After winding, each stator slot must be closed toward the rotor so that no wire can come out or touch the steel. Radii are from the motor's axis.

- Slot mouth: 2.2 mm wide, between the 43 mm bore radius and shoulders at 44.5 mm. The rotor turns at 42.5 mm.
- An insulating liner covers the flanks from 44.55 mm outward. Its legs are 3.7 mm apart at 46 mm and open outward at 10° included.
- Core length 80 mm; the liner stands out 3 mm at each end.
- Winding up to 155 °C, 600 V link.
- It is slid in lengthwise over the wires, and later bonded by resin.
- Quantity: 360,000 a year.

A flat strip would close the mouth but leave a gap at each edge, where a wire could reach the steel. I bend the film to a U with its nose toward the bore. The 3 mm straight legs lie inside the liner's legs, so the two overlap.

The nose has a 1.8 mm outside radius, centred at 45.95 mm. It rests on the two edges of the 2.2 mm mouth and dips about 0.4 mm into it, which leaves 1.6 mm to the rotor. The wires behind press the legs outward against the liner.

The film is PET faced with aramid paper, 0.35 mm thick to stay stiff when it is pushed in over the wires. It is cut on a steel-rule die and formed hot. Its 86 mm length matches the liner, so the overlap runs to both ends.

CAD program (FreeCAD, mm):

```python
"""Slot wedge."""

import math
import FreeCAD as App
import Part
from FreeCAD import Vector

SHEET = 0.5
CORE_SHEETS = 160
CORE_L = CORE_SHEETS * SHEET
SLOTS = 36
TOOTH = 3.8
SLOT_HALF_ANGLE = math.pi / SLOTS
LINER_T, LINER_PLAY, LINER_OUT = 0.25, 0.02, 3
WEDGE_T, WEDGE_AT, WEDGE_LAP = 0.35, 45.95, 3  # a U that closes the slot: film, centre of its nose, and how far its legs lap the liner


def polar(radius, angle):
    return radius * math.cos(math.radians(angle)), radius * math.sin(math.radians(angle))


def cap_radius(at):
    """The outside of a U that fits between the liner's legs with the centre of its nose at x = at."""
    return at * math.sin(SLOT_HALF_ANGLE) - TOOTH / 2 - LINER_T - 2 * LINER_PLAY


def cap_section(at, lap, inset=0.0):
    """What such a U encloses, its nose toward the bore."""
    r, along = cap_radius(at) - inset, Vector(*polar(lap, math.degrees(SLOT_HALF_ANGLE)))
    x, y = at - r * math.sin(SLOT_HALF_ANGLE), r * math.cos(SLOT_HALF_ANGLE)
    legs = Part.makePolygon([
        Vector(x, y, 0),
        Vector(x + along.x, y + along.y, 0),
        Vector(x + along.x, -y - along.y, 0),
        Vector(x, -y, 0),
    ])
    nose = Part.Arc(Vector(x, -y, 0), Vector(at - r, 0, 0), Vector(x, y, 0)).toShape()
    return Part.Face(Part.Wire(legs.Edges + [nose]))


def cap_profile(at, lap, film):
    return cap_section(at, lap).cut(cap_section(at, lap + 1, film)).Faces[0]


WEDGE = (WEDGE_AT, WEDGE_LAP, WEDGE_T)
profile = cap_profile(*WEDGE)
out = LINER_OUT

film = profile.translated(Vector(0, 0, -out)).extrude(Vector(0, 0, CORE_L + 2 * out))

result = film
Part.show(result)
```
